Mock pipework on the base of a toy robot arm needs a corner piece that turns a level pipe down into the deck. Two cross-shaped axles, 4.75 mm across with 1.8 mm ribs, point at the corner at 90 degrees to each other; measured from the point where their centre lines meet, each ends 4.1 mm away, and the part it stands in begins 12.1 mm away. The corner piece is what holds the level axle up, against no more than a child's grip. 40,000 are needed a year, for indoor use, and they should look like bent metal tube.

Each axle offers 8 mm of length, so both legs carry a blind cross socket 7.9 mm deep and end 11.9 mm from the corner, just short of the neighbour. The inner 2.5 mm of each socket grips the ribs' tips at 4.72 mm; the rest opens to 4.85 mm and guides the axle in.

The outside is a 7.8 mm round swept through a 6 mm bend, which reads as tube and leaves 1.5 mm of wall over the ribs' tips, or 1.3 mm at the inner end of each socket, on the outside of the bend. Between the two sockets the bend would be a solid lump, slow to cool and likely to sink under a shiny finish: nearly 6 mm thick, against 2.6 mm at most in the legs. A 2.4 mm core runs on from one socket into the bend. Only 0.6 mm off its own leg's centre line, and ending 1.2 mm short of the other leg's, it would still leave about 4 mm, and the outside could sink beside the other socket's floor. So it lies 1.1 mm off, toward the other leg, and ends 0.2 mm short. That leaves about 3.3 mm at the thickest, a quarter more than in the legs and about as much as ABS should vary, and 1.5 mm of wall at the core's end. The core can't lie further off: it reaches 2.3 mm from its socket's centre line, and the rib's tip is gripped at 2.36 mm.

It is moulded in ABS and sprayed silver. The tool parts in the plane of the bend, and a core pulls out of each leg.

The model, in build123d:

```python
"""Silver pipe elbow, laid on its side: the centre lines meet at the origin, the level leg runs along +X and the leg down into the deck along +Y."""

import math
from collections import namedtuple
from functools import cache
from build123d import *

M = 8  # one module: the hole pitch
BEAM_T = 7.8
HOLE_D, SINK_D, SINK_FLOOR = 4.9, 6.2, 3.1  # pin hole, its counterbore, and the counterbore's floor from the middle
CROSS_D, CROSS_RIB = 4.72, 1.82  # cross hole: the flanks slide and drive; the tips grip on a short land, about 10 N
CROSS_LAND, CROSS_MOUTH = 1, 4.85  # half of that land, and the size that the tips open to
END_PLAY = 0.1  # each element ends this far short of its module
DRAFT = 0.6
STRUT_BEND = math.degrees(math.atan2(4, 3))  # the 3-4-5 bend
JAW_KNEE = 3 * math.sqrt(0.5)  # modules that the jaw beam's slanted part covers each way
ELBOW_R, ELBOW_CORE = 6, 2.4
ELBOW_CORE_AT = (0.2, 1.1)  # the core's end: short of the other leg's centre line, and off its own; clear of the land at the rib's tip
LONG_WORM = 5
RING_R = 80
RING_HOLES = 6
TABLE_LIFT = 1  # for another part of the kit: the turntable is this much over two modules high
PLACARD_LUG = (-12, -7.4)
LOUVRE_LUGS = (1.5, 3.5)
HUB_PINS = 2.5
X, Y, Z = Vector(1, 0, 0), Vector(0, 1, 0), Vector(0, 0, 1)
Port = namedtuple("Port", "kind at axis length", defaults=(Z, 1))


def row(count, start=(0, 0, 0), step=X):
    return [Vector(start) + step * k for k in range(count)]


def holes(points, axis=Z, kind="hole", length=1):
    return [Port(kind, Vector(p), axis, length) for p in points]


def bent_ports(points):
    return holes(points[1:-1]) + holes([points[0], points[-1]], kind="cross")


def frame_ports(long, wide):
    """Along the sides, holes through the face and through the side take turns; a short end has three through its side."""
    a, b = long // 2, wide // 2
    ports = []
    for s in (1, -1):
        ports += holes([(x, s * b, 0) for x in range(-a, a + 1, 2)])
        ports += holes([(x, s * b, 0) for x in range(1 - a, a, 2)], Y * s, "side hole")
        ports += holes([(s * a, y, 0) for y in range(1 - b, b, 1 if wide == 5 else 2)], X * s, "side hole")
        ports += holes([(s * a, y, 0) for y in range(2 - b, b, 2) if wide > 5])
    return ports


def panel_sockets(end):
    return holes([(end, 0, 0), (end, -2, 1)], X * math.copysign(1, end), "socket")


def ring_point(angle):
    return X.rotate(Axis.Z, angle) * (RING_R / M)


STRUT_WAY = X.rotate(Axis.Z, STRUT_BEND)
STRUT_HOLES = row(4, (-3, 0, 0)) + row(5, STRUT_WAY, STRUT_WAY)
JAW_HOLES = row(7) + row(3, (6 + JAW_KNEE, JAW_KNEE, 0), Y)
CROSS = [Port("cross", Vector())]
HALF_CROSS = [Port("cross", Vector(), Z, 0.5)]
EYE = [Port("hole", Vector())]
AROUND = [X, Y, -X, -Y]
PORTS = {
    **{f"beam {n}": holes(row(n)) for n in (2, 3, 5, 7, 9, 11, 13, 15)},
    **{f"two-way beam {n}": holes(row(n)[::2]) + holes(row(n)[1::2], Y) for n in (3, 5, 7, 9, 11, 13, 15)},
    **{f"axle {n}": [Port("axle", Vector(), Z, n)] for n in range(2, 12)},
    "stiff axle 7": [Port("axle", Vector(), Z, 7)],
    **{f"gear {n}": CROSS for n in (11, 12, 16, 18, 20, 24)},
    "gear 40": CROSS + holes(AROUND),
    "thin beam 2": holes(row(2), kind="cross", length=0.5),
    "thin beam 5": holes(row(5), length=0.5),
    "angle beam": holes(row(5) + row(2, Y, Y)),
    "short angle beam": holes(row(3) + [Y]),
    "hanger beam": holes(row(4) + [Y]),
    "toe beam": holes(row(6) + [Y]),
    "stop beam": holes(row(16, X * 2, -X)),
    "step beam": holes(row(5) + row(2, Y, Y) + row(2, (-1, 2, 0), -X)),
    "strut": bent_ports(STRUT_HOLES),
    "jaw beam": bent_ports(JAW_HOLES),
    "frame 5x7": frame_ports(7, 5),
    "frame 7x11": frame_ports(11, 7),
    "H frame": holes([(x, 0, 0) for x in (-2, -1, 1, 2)]) + [Port("bearing hole", Vector())] + [Port("side hole", Vector(2 * s, y, 0), X * s) for s in (1, -1) for y in (1, -1)],
    "cross block": EYE + [Port("cross", X, Y)],
    "end connector": EYE + [Port("socket", X, X)],
    "line connector": EYE + [Port("socket", w, w) for w in (X, -X)],
    "corner connector": EYE + [Port("socket", w, w) for w in (X, Y)],
    "stub eye": EYE + [Port("axle", X, X)],
    "long stub eye": CROSS + [Port("axle", X * 1.5, X, 2)],
    "axle eye": EYE + [Port("axle", w, w) for w in (X, -X)],
    "joiner 2": [Port("cross", Vector(), Z, 2)],
    "joiner 3": [Port("cross", Vector(), Z, 3)],
    "pipe elbow": [Port("socket", w, w) for w in (X, Y)],
    "bush": CROSS, "half bush": HALF_CROSS, "tube": EYE,
    "pin": [Port("pin", Vector(), Z, 2)],
    "long pin": [Port("pin", Z / 2, Z, 3)],
    "axle pin": [Port("pin", -Z / 2), Port("axle", Z / 2)],
    "worm": [Port("cross", Vector(), Z, 2)],
    "long worm": [Port("cross", Vector(), Z, LONG_WORM)],
    "worm wheel": CROSS, "bevel 12": HALF_CROSS, "bevel 20": HALF_CROSS, "six-hole wheel": HALF_CROSS,
    "ring quarter": holes([(7, 7, 0)] + [ring_point(45 + s * k * RING_HOLES) for s in (1, -1) for k in range(1, 7)])
    + holes([ring_point(0) - Z / 4, ring_point(90) + Z / 4], kind="cross", length=0.5),
    "turntable ring": [Port("side hole", Vector(2 * s, y, -1), X * s) for s in (1, -1) for y in (-1, 0, 1)],
    "turntable top": [Port("side hole", Vector(2 * s, y, 1 + TABLE_LIFT / M), X * s) for s in (1, -1) for y in (-1, 0, 1)],
    "curved panel 7": holes([(2, 0, 0), (-2, 0, 0)]) + panel_sockets(3) + panel_sockets(-3),
    "curved panel 11": holes([(x, -2, 1) for x in (-3, -1, 1, 3)] + [(x, 0, 0) for x in (-4, -3, -2, 2, 3, 4)]) + panel_sockets(5) + panel_sockets(-5),
    "left fairing": holes([(1.5, 0, 0)]) + holes([(0.5, 0, 0), (0.5, -2, 1)], -X, "socket") + holes([(3.5, -2, 1)], -Y, "side hole"),
    "right fairing": holes([(-1.5, 0, 0)]) + holes([(-0.5, 0, 0), (-0.5, -2, 1)], X, "socket") + holes([(-3.5, -2, 1)], -Y, "side hole"),
    "edge cap": CROSS, "side cap": CROSS,
    "flat panel": holes([(x, y, 0) for x in (-2.5, 1.5) for y in (1, -1)]) + [Port("side hole", Vector(x, s, 0), Y * s) for x in (-1.5, 2.5) for s in (1, -1)]
    + [Port("side hole", Vector(2.5, 0, 0), X)],
    "louvre": [Port("side hole", Vector(2 * s, y, 0), X * s) for s in (1, -1) for y in LOUVRE_LUGS],
    "arch": holes([(0, 0, 0), (4, 0, 0)]),
    "top cover": holes([(2, 1, -0.5), (2, -1, -0.5)], kind="peg"),
    "nose tile": holes([(1, 0, -0.5), (-1, 0, -0.5)], kind="peg"),
    "grille tile": holes([-Z / 2], kind="peg"), "oval tile": holes([-Z / 2], kind="peg"),
    "deck plate": holes([(-2.5, 2, -0.5), (-0.5, -2, -0.5), (1.5, 2, -0.5)], kind="peg"),
    "placard tile": [Port("cross", Vector(0, *PLACARD_LUG) / M, X)],
    "motor nose": holes([X - Z / 2, -X - Z / 2]) + holes([Y - Z / 2, -Y - Z / 2], kind="side hole"),
    "motor socket": [Port("socket", -Z / 2)],
    "hub tray": [Port("side hole", Vector(x, 2 * s, -1), Y * s) for x in (HUB_PINS, -HUB_PINS) for s in (1, -1)],
    "hub lid": holes([(1.5, 0, 2), (-0.5, 0, 2)], kind="peg"),
}


def lean(depth):
    return depth * math.tan(math.radians(DRAFT))


def turned(profile):
    """A body of revolution about Z from its (radius, z) profile."""
    with BuildPart() as body:
        with BuildSketch(Plane.XZ):
            Polygon(*profile, align=None)
        revolve(axis=Axis.Z)
    return body.part


def mirrored(half):
    """A profile that is the same below z = 0 as above, from the axis round to the axis."""
    return [(0, -half[-1][1]), *[(r, -z) for r, z in reversed(half) if z], *half, (0, half[-1][1])]


@cache
def cross_section(across, rib):
    with BuildSketch() as section:
        Rectangle(M, rib)
        Rectangle(rib, M)
        Circle(across / 2, mode=Mode.INTERSECT)
    return section.sketch


@cache
def cutter(kind, length, drafted=False):
    """The room that a port takes out of an element, about Z."""
    r, sink, half = HOLE_D / 2, SINK_D / 2, length * M / 2
    if kind == "hole" and length < 1:
        return turned(mirrored([(r, 0), (r, half - 0.4), (r + 0.4, half)]))
    if kind == "hole":
        return turned(mirrored([(r, 0), (r + lean(SINK_FLOOR), SINK_FLOOR), (sink, SINK_FLOOR), (sink + lean(1), half)]))
    if kind == "side hole":
        deep, mouth = (r - lean(SINK_FLOOR), r + lean(half)) if drafted else (r, r + lean(SINK_FLOOR))
        return turned([(0, -half), (deep, -half), (mouth, SINK_FLOOR), (sink, SINK_FLOOR), (sink, half), (0, half)])
    if kind == "bearing hole":
        return turned(mirrored([(r, 0), (r + lean(half), half)]))
    grip, mouth = CROSS_D / 2, CROSS_MOUTH / 2
    land = {2: 2 * CROSS_LAND, 3: M / 2 + 2 * CROSS_LAND}.get(length, CROSS_LAND)  # a joiner's reaches the ends of two axles
    tips = [(0, -half), (grip, -half), (grip, 2.5 * CROSS_LAND - half), (mouth, half), (0, half)] if kind == "socket" else mirrored([(grip, land), (mouth, half)])
    with BuildPart() as room:
        if drafted and kind == "cross" and length == 1:  # the draft opens it from its waist
            extrude(cross_section(CROSS_D, CROSS_RIB), amount=half, both=True, taper=-DRAFT)
        else:
            extrude(cross_section(M, CROSS_RIB), amount=half, both=True)
            add(Rot(0, 0, 45) * turned(tips), mode=Mode.INTERSECT)
    return room.part


def seat(port):
    """The place of a port's middle, with Z along it and the cross square to the element."""
    return Plane(port.at * M, x_dir=Z if abs(port.axis.Z) < 0.5 else X, z_dir=port.axis).location


def cutters(shape, drafted=False):
    return [seat(p) * cutter(p.kind, p.length, drafted) for p in PORTS[shape] if p.kind not in ("pin", "axle", "peg")]


end = 1.5 * M - END_PLAY
with BuildPart() as part:
    with BuildLine():
        FilletPolyline((end, 0), (0, 0), (0, end), radius=ELBOW_R)
    with BuildSketch(Plane.YZ.offset(end)):
        Circle(BEAM_T / 2)
    sweep()
    add(cutters("pipe elbow"), mode=Mode.SUBTRACT)
    with BuildSketch(Plane.YZ.offset(ELBOW_CORE_AT[0])):  # cores out the bend
        with Locations((ELBOW_CORE_AT[1], 0)):
            Circle(ELBOW_CORE / 2)
    extrude(amount=end, mode=Mode.SUBTRACT)

result = part.part
```
